Behind this door lies the coin cell of a toy's remote, which a child must not reach without a tool. The opening is a recess in the remote's underside, 44.2 x 28.2 mm with 4.1 mm corners and 1.2 mm deep; datum is its centre at the outer face, z inward. At x = -22.1 mm the recess breaks through in a slot 10.4 mm wide and 3.8 mm long, beside a ledge whose inner face is at z = 2.3 mm. At x = 18 mm a 5.8 mm well leads to a screw boss at z = 2.7 mm, whose 1.35 mm hole is 5 mm deep. The screw is 1.7 x 6 mm with a 3.2 mm head, 1.4 mm high, and a 1.2 mm neck 2.2 mm long under it. It must stay with the door when undone. 200,000 a year.

One screw is enough if the other end hooks in. The door is an ABS moulding, 44 x 28 x 1.2 mm, flush with the remote and 0.1 mm clear all round.

At the slot a hook 10 mm wide rises and reaches 1.8 mm past the door's end, 0.1 mm above the ledge. A bevel under its tip lets the door tilt in.

At the other end a boss 5.4 mm across fills the well. The screw's head sinks in a 3.5 mm recess, 1.6 mm deep, so it sits below the surface.

The hole under the head is 1.35 mm, smaller than the 1.7 mm thread. The thread is driven through it once, and the 1.2 mm neck then turns freely in the 1.1 mm floor. A 2.2 mm neck is too short to keep the screw with the door, though. The screw would have to back out 4.9 mm to leave the remote's boss, but after 1.1 mm its thread would meet the door again and could run out through the thread it cut there, without lifting the door. So the screw's supplier is asked for a 3.8 mm neck, and the designer of the remote's bottom is asked to open the boss's hole to 1.9 mm for its first 2.7 mm. The 2.2 mm of thread that remains then leaves the boss after 2.2 mm, and would reach the door only after 2.7 mm. The head then stands 2 mm out of the door, and a pull on it lifts the door with the screw still in it. Both changes must be made before the door is: until then, the screw may not stay with it. Neither is in the model, which has only the door.

CAD program (CadQuery, mm):

```python
"""Cell door. One end hooks under the shell. The screw's thread is driven through the hole at the other, and its neck then turns there."""

import cadquery as cq

thin = 1.1                      # thickness of the recess's floor, and of the hook
gap = 0.1
small_pilot_d = 1.35
small_boss_d = 3.5
door_l = 44
door_w = 28
door_t = 1.2
door_screw_x = 18
tongue_w = 10
tongue_reach = 1.8
door_r, door_boss_d, door_boss_h, door_head_z = 4, 5.4, 1.5, 1.6

end, ledge = -door_l / 2, door_t + thin + gap

plate = (
    cq.Workplane("XY")
    .box(door_l, door_w, door_t, centered=(True, True, False))
    .edges("|Z").fillet(door_r)
)
tongue = (
    cq.Workplane("XZ")
    .polyline([(end, door_t), (end + door_t, door_t), (end + door_t, ledge + thin), (end - tongue_reach, ledge + thin),
               (end - tongue_reach, ledge + 0.3), (end - tongue_reach + 0.6, ledge), (end, ledge)])
    .close()
    .extrude(tongue_w / 2, both=True)
)
boss = (
    cq.Workplane("XY", origin=(door_screw_x, 0, door_t))
    .circle(door_boss_d / 2)
    .extrude(door_boss_h)
)

# The floor left here is 1.1 thick; with a 3.8 neck, and the remote's boss opened to 1.9 for its first 2.7, the screw's thread leaves that boss before it meets this floor
door = (
    plate.union(tongue).union(boss)
    .faces("<Z").workplane(origin=(door_screw_x, 0, 0))
    .cboreHole(small_pilot_d, small_boss_d, door_head_z)
)
# A lead-in at the pilot hole's mouth
door = (
    door.edges("%CIRCLE")
    .edges(cq.selectors.RadiusNthSelector(0))
    .edges("<Z")
    .chamfer(0.15)
)

result = door
```
